Four times a year we need the plate that holds a pilot's screen and switches. The middle of its back rests on a 30 mm square aluminium post, whose sloping end leaves a footprint 30 wide and 60 high. From that middle, x to the right and y up: a screen of 230 x 150 mm is centred on four M4 screws on a 75 mm square, driven from behind, and its cable enters at x = -75. Two 22 mm push buttons sit at x = ±148, y = 40, the right one in a shroud 60 mm across. Two 12 mm toggle switches sit at x = ±148, y = -40, with bodies 34 mm square behind the plate. A finger may push the right button with 50 N.

The shroud sets the width: it reaches x = 178, so a plate 360 mm wide just holds it, with 3 mm left between shroud and screen. A height of 190 mm leaves 20 mm above and below the screen. Corners are rounded to 20 mm, since knees pass close by.

The push of 50 N acts 133 mm from the post's edge and makes 6.7 N m. Counting only the 60 mm height of the weld, a 3.42 mm plate sees 57 MPa, about half of what 6061-T6 bears beside a weld. The alloy matches the post and welds to it.

The plate is flat, so one laser cut makes outline and holes together: 4.5 mm for the screen's screws, 22.4 and 12.4 mm for the controls, and 24 mm for the cable. The screen's holes and the cable's hole all clear the post's footprint, so a driver and a plug can reach them.

The model, in CadQuery:

```python
"""Instrument panel."""

import cadquery as cq

CLEAR = {3: 3.4, 4: 4.5, 5: 5.5, 6: 6.6, 8: 9, 10: 11}
PANEL = (360, 190)
PANEL_T = 3.42
DISPLAY_PORT = (-75, 0, 24)
VESA = 75
BUTTON_D = 22
SWITCH_D = 12
CONTROL_X = 148
CONTROL_Y = (-40, 40)

result = (
    cq.Workplane("XY")
    .box(*PANEL, PANEL_T, centered=(True, True, False))
    .edges("|Z")
    .fillet(20)
)

holes = (
    cq.Workplane("XY")
    .rarray(VESA, VESA, 2, 2)
    .circle(CLEAR[4] / 2)
    .extrude(PANEL_T)
    .pushPoints([DISPLAY_PORT[:2]])
    .circle(DISPLAY_PORT[2] / 2)
    .extrude(PANEL_T)
)
for y, d in zip(CONTROL_Y, (SWITCH_D, BUTTON_D)):
    holes = (
        holes.pushPoints([(-CONTROL_X, y), (CONTROL_X, y)])
        .circle(d / 2 + 0.2)
        .extrude(PANEL_T)
    )

result = result.cut(holes)
```
